Two horizontal tubes of 50 mm diameter, 274 mm apart, carry the overhung deck of a goods lift. They pass through the front plate of the welded steel carriage and need a second hold 82 mm behind it. With a crate at the deck's corner, one tube's rear end pushes upwards there with about 6.4 kN. The hold must pass that force to the carriage's side plates, whose inner faces are 404 mm apart and equally far from both tubes. The hoist belt runs 8 mm and 134 mm behind the front plate, across the middle. A sensor plate 76 mm wide will be welded to the rear face between the tubes. Fifty a year.

The force lies in the plane of the hold, so a plate on edge is the lightest way to carry it sideways. It also passes between the two belt runs without touching either. I use 6 mm S235, laser-cut and welded in, then coated with the whole carriage.

It is 404 mm long, to fit between the side plates, and 100 mm high. Each tube sits in a 50.4 mm hole, which leaves 24.8 mm of plate above and below it. The 6.4 kN acts 65 mm from the side plate. Even as a plain lever that is 416 N m on 10,000 mm³, or 42 MPa at the end weld.

The 0.4 mm of play in the holes lets the tubes slide through and be aligned in a jig before they are welded. The space between the holes stays plain, for the sensor plate.

CAD program (CadQuery, mm):

```python
"""Carriage web. Holds the arms' rear ends, between the two runs of the belt."""

import cadquery as cq

SIDES = (-1, 1)
PLATE_T, CARRIAGE_X = 6, 202
ARM_X = 137
ARM_D = 50
WEB_H = 100

# XZ faces -y, so the plate's thickness is extruded backwards, to +y
result = (
    cq.Workplane("XZ")
    .rect(2 * CARRIAGE_X, WEB_H)
    .pushPoints([(s * ARM_X, 0) for s in SIDES])
    .circle((ARM_D + 0.4) / 2)
    .extrude(-PLATE_T)
)
```
